Power, more lift and less lift are set on a small flying toy by pressing through its floor onto switches inside, with one of these for each switch, so 600,000 a year. With the floor's inner face as datum, the floor is 0.9 mm thick with a round hole of 2.65 mm, and the switch's stem waits 1.1 mm inside, on the hole's axis; it moves 0.12 mm at 1.6 N and springs back by itself. The part must not fall out, and stacked tolerances must never hold a switch down.

The switch brings its own spring, so this can be a loose plunger. A 2.4 mm stem slides in the 2.65 mm hole, and a 3.3 mm flange inside the floor keeps it from falling out.

The flange is 0.8 mm thick. That leaves 0.3 mm of free travel before the switch's stem, which takes up the tolerances of floor, board and switch. The full stroke is then 0.3 + 0.12 = 0.42 mm. The head stands 0.9 mm out of the floor, so 0.48 mm still shows when it is pressed home, and its rim is rounded by 0.4 mm for the finger.

It is moulded in ABS. The mould parts at the flange and the gate sits there too, so neither mark can be seen or can rub in the hole.

CAD program (build123d, mm):

```python
"""Button."""

import functools
from build123d import *

WALL = 0.9
DECK_Z, FLOOR_Z = 17, 5
CELL_T = 6.5
CELL_ROOM = 0.7  # air over the toy's battery cell: a tenth of its thickness, for swelling
PAD_T = 0.5
CELL_Z = DECK_Z - WALL - CELL_ROOM - CELL_T
BOARD_T = 0.8
BOARD_Z = CELL_Z - PAD_T - BOARD_T
BUTTON_D = 2.4
BUTTON_FLANGE_D = 3.3
BUTTON_PROUD = 0.9
BUTTON_FREE = 0.3  # free travel: no sum of tolerances holds a switch down
SWITCH_H = 0.45
SWITCH_STEM_H = 0.15
FLANGE_T = BOARD_Z - SWITCH_H - SWITCH_STEM_H - BUTTON_FREE - FLOOR_Z - WALL
ON_BASE = (Align.CENTER, Align.CENTER, Align.MIN)


@functools.cache
def make_button():
    """A plunger that its flange keeps in the floor; z = 0 is the floor's inner face."""
    with BuildPart() as button:
        Cylinder(BUTTON_D / 2, WALL + BUTTON_PROUD, align=(Align.CENTER, Align.CENTER, Align.MAX))
        fillet(button.edges().sort_by(Axis.Z)[0], 0.4)
        Cylinder(BUTTON_FLANGE_D / 2, FLANGE_T, align=ON_BASE)
    return button.part


result = make_button()
```
